Driving a toy drone's rotor, this gear sits on a 1 mm motor shaft that gives 0.96 mN m at 31,000 rpm, 2.8 mN m stalled, and runs up to 48,000 rpm unloaded. Taking the motor's face as datum, the shaft ends at 5 mm; the acetal wheel it drives has 60 teeth of module 0.3 and 20°, profile shift -0.5, tip radius 9.15 mm, lies between 2.3 and 4.3 mm, and turns 10.35 mm from the motor's axis. The motor is fitted with its gear already on, through a 4.4 mm hole, the reduction must be 6.67 to 1, and 300,000 gears are needed a year.

A ratio of 6.67 against 60 teeth fixes nine teeth. At 20° that few are undercut unless the shift is at least (17 - 9)/17 = 0.47, so I use 0.5, which also matches the wheel's -0.5 and keeps the centres at 10.35 mm. The tips are 3.54 mm across and pass the 4.4 mm hole.

Tooth load is small, 0.96/1.35 = 0.7 N, or 2.1 N stalled. Moulded PA6 carries it, and runs well against acetal.

The gear is 3.4 mm wide and ends flush with the shaft, so it overlaps the wheel by 0.7 mm on each side.

A plain press bore would strain the thin ring under the teeth. Instead three lands on 0.92 mm grip the shaft, and the nylon they displace moves into 1.1 mm grooves between them.

CAD program (FreeCAD, mm):

```python
"""Pinion. z = 0 is the shaft's end, 5 mm from the motor's face; z runs toward the motor."""

import math
import FreeCAD as App
import Part
from FreeCAD import Vector

CRUSH = 0.08  # of the lands on the shaft, on the diameter
MODULE, PINION_TEETH, WHEEL_TEETH, PRESSURE_ANGLE = 0.3, 9, 60, 20
SHIFT, PINION_TIP, WHEEL_TIP, TIP_CLEARANCE = 0.5, 1.77, 9.15, 0.12  # contact ratio 1.3, and over 1 with the centres 0.1 too far apart
PINION_THINNING = 0.02
MOTOR_X = -MODULE * (PINION_TEETH + WHEEL_TEETH) / 2
MOTOR_SHAFT = 1
PINION_WIDTH = 3.4
PINION_BORE = 1.1
PINION_LAND = 0.4


def polar(radius, degrees):
    return Vector(radius * math.cos(math.radians(degrees)), radius * math.sin(math.radians(degrees)), 0)


def line(start, end):
    return Part.LineSegment(start, end).toShape()


def arc(start, middle, end):
    return Part.Arc(start, middle, end).toShape()


def profile(edges):
    return Part.Face(Part.Wire(Part.sortEdges(edges)[0]))


def gear_outline(teeth, shift, tip, mate_tip, thinning):
    """Involute teeth, the first one on +x."""
    pressure = math.radians(PRESSURE_ANGLE)
    pitch = MODULE * teeth / 2
    base, root = pitch * math.cos(pressure), -MOTOR_X - mate_tip - TIP_CLEARANCE

    def half_angle(radius):
        roll = math.acos(min(base / radius, 1))
        thick = (math.pi / 2 + 2 * shift * math.tan(pressure) - thinning / MODULE) / teeth
        return math.degrees(thick + math.tan(pressure) - pressure - math.tan(roll) + roll)

    start = max(base, root)
    flank = [start + (tip - start) * k for k in (0, 0.45, 1)]
    edges = []
    for k in range(teeth):
        turn, foot = 360 * k / teeth, half_angle(start)
        for s in (-1, 1):
            edges.append(arc(*[polar(r, turn + s * half_angle(r)) for r in flank]))
            if root < base:
                edges.append(line(polar(root, turn + s * foot), polar(base, turn + s * foot)))
        edges.append(line(polar(tip, turn - half_angle(tip)), polar(tip, turn + half_angle(tip))))
        edges.append(line(polar(root, turn + foot), polar(root, turn + 360 / teeth - foot)))
    return profile(edges)


def bore_outline():
    """Three lands in the bore crush on the motor's shaft, and spread into the grooves between them."""
    land, groove = (MOTOR_SHAFT - CRUSH) / 2, PINION_BORE / 2
    land_angle = math.degrees(math.asin(PINION_LAND / 2 / land))
    groove_angle = math.degrees(math.asin(PINION_LAND / 2 / groove))
    edges = []
    for turn in (0, 120, 240):
        edges.append(arc(polar(land, turn - land_angle), polar(land, turn), polar(land, turn + land_angle)))
        edges.append(line(polar(land, turn + land_angle), polar(groove, turn + groove_angle)))
        edges.append(arc(polar(groove, turn + groove_angle), polar(groove, turn + 60), polar(groove, turn + 120 - groove_angle)))
        edges.append(line(polar(groove, turn + 120 - groove_angle), polar(land, turn + 120 - land_angle)))
    return profile(edges)


pinion = gear_outline(PINION_TEETH, SHIFT, PINION_TIP, WHEEL_TIP, PINION_THINNING).extrude(Vector(0, 0, PINION_WIDTH))
pinion = pinion.cut(bore_outline().extrude(Vector(0, 0, PINION_WIDTH)))

result = pinion
Part.show(result)
```
